Each arm of an inflatable drone frame is a sewn cloth tube with an air bladder inside. Something must close the tube's outer end and hold the bladder back.

1. The tube's inner radius is 25.5 mm. Along its lapped seam, about 23° of the circumference, it is 24.95 mm.
2. The bladder, of 24.9 mm radius, stops 9 mm inside the tube's rim. Nothing may stand out past the rim.
3. The bladder presses with 1.2 bar.
4. It must be joined to the tube's cloth without heat or adhesive, which could harm the film. The empty bladder is fed in after the sewing, through a zip in one of the tubes.
5. The arm is folded when empty, and used in salt water.
6. Four per drone, 400 a year.

The bladder pushes with 0.12 x pi x 24.9² = 234 N, which the joint to the tube must carry. Coated nylon cloth, 0.5 mm thick, takes this in tension and still folds with the arm. It is laser-cut flat, folded and sewn.

A round edge cannot be folded from flat cloth without puckers, so I cut it into 16 tabs, each 8.4 mm wide. The notches between them let the tabs turn up without overlapping. Each carries about 15 N along the tube. Under pressure the disc domes and its cloth meets the stitches at about 40°, so the pull in each tab is 15 / sin 40° = 23 N.

The tabs turn outward, away from the bladder, so their cut ends and all but the first row of stitches stay clear of the film's end. They rise 13 mm and finish level with the tube's rim. After the 1 mm inside bend, 11.5 mm of straight tab is left for stitching. The tabs' corners lie on a radius of 25.2 mm, midway between the tube's two inner radii, so the cap fits when set slightly away from the seam.

The tabs' height follows from point 2. Once the arm is inflated, the doming disc peels the tabs from the tube as far as their first stitches. With these 1.5 mm past the bend, the cloth from centre to stitches measures 23.4 + 2.0 + 1.5 = 26.9 mm, or 27.4 mm with 2% stretch, over a radius of 25.25 mm. It domes 9.1 mm from there. The stitches lie 3 mm above the disc's inner face, so with half the cloth's thickness the dome reaches 3 + 9.1 + 0.3 = 12.4 mm. With 9 mm tabs it would stand about 3 mm past the rim; with 13 mm it stays about 0.6 mm inside. This holds only if the first row of stitches lies no more than 1.5 mm past the bend: 1 mm farther out, the dome would rise about 3 mm more. The disc now sits 13 mm inside the rim, so I ask the bladder's designer to end the bladder there, 4 mm sooner than in point 2.

CAD program (CadQuery, mm):

```python
"""End cap. Z = 0 is the face against the bladder, 13 mm inside the tube's rim; Z points outward along the tube."""

import math
import cadquery as cq

TUBE_R = 26
CLOTH = 0.5
LAYER_GAP = 0.05
SLEEVE_R, LAP_R = TUBE_R - CLOTH, TUBE_R - 2 * CLOTH - LAYER_GAP
CAP_DEPTH, CAP_TABS, CAP_TAB_W, CAP_BEND = 13, 16, 8.4, 1  # deep enough for the dome, with the first stitches at most 1.5 past the bend
CAP_FLAT = math.sqrt((SLEEVE_R + LAP_R) ** 2 - CAP_TAB_W ** 2) / 2 - CAP_BEND - CLOTH

corner_r = CAP_FLAT / math.cos(math.pi / CAP_TABS)
corner_angles = [(2 * i + 1) * math.pi / CAP_TABS for i in range(CAP_TABS)]

part = (
    cq.Workplane("XY")
    .polyline([(corner_r * math.cos(a), corner_r * math.sin(a)) for a in corner_angles])
    .close()
    .extrude(CLOTH)
)

tab = (
    cq.Workplane("XZ")
    .moveTo(CAP_FLAT, 0)
    .radiusArc((CAP_FLAT + CAP_BEND + CLOTH, CAP_BEND + CLOTH), -(CAP_BEND + CLOTH))
    .lineTo(CAP_FLAT + CAP_BEND + CLOTH, CAP_DEPTH)
    .lineTo(CAP_FLAT + CAP_BEND, CAP_DEPTH)
    .lineTo(CAP_FLAT + CAP_BEND, CAP_BEND + CLOTH)
    .radiusArc((CAP_FLAT, CLOTH), CAP_BEND)
    .close()
    .extrude(CAP_TAB_W / 2, both=True)
)

for i in range(CAP_TABS):
    part = part.union(tab.rotate((0, 0, 0), (0, 0, 1), i * 360 / CAP_TABS))

result = part
```
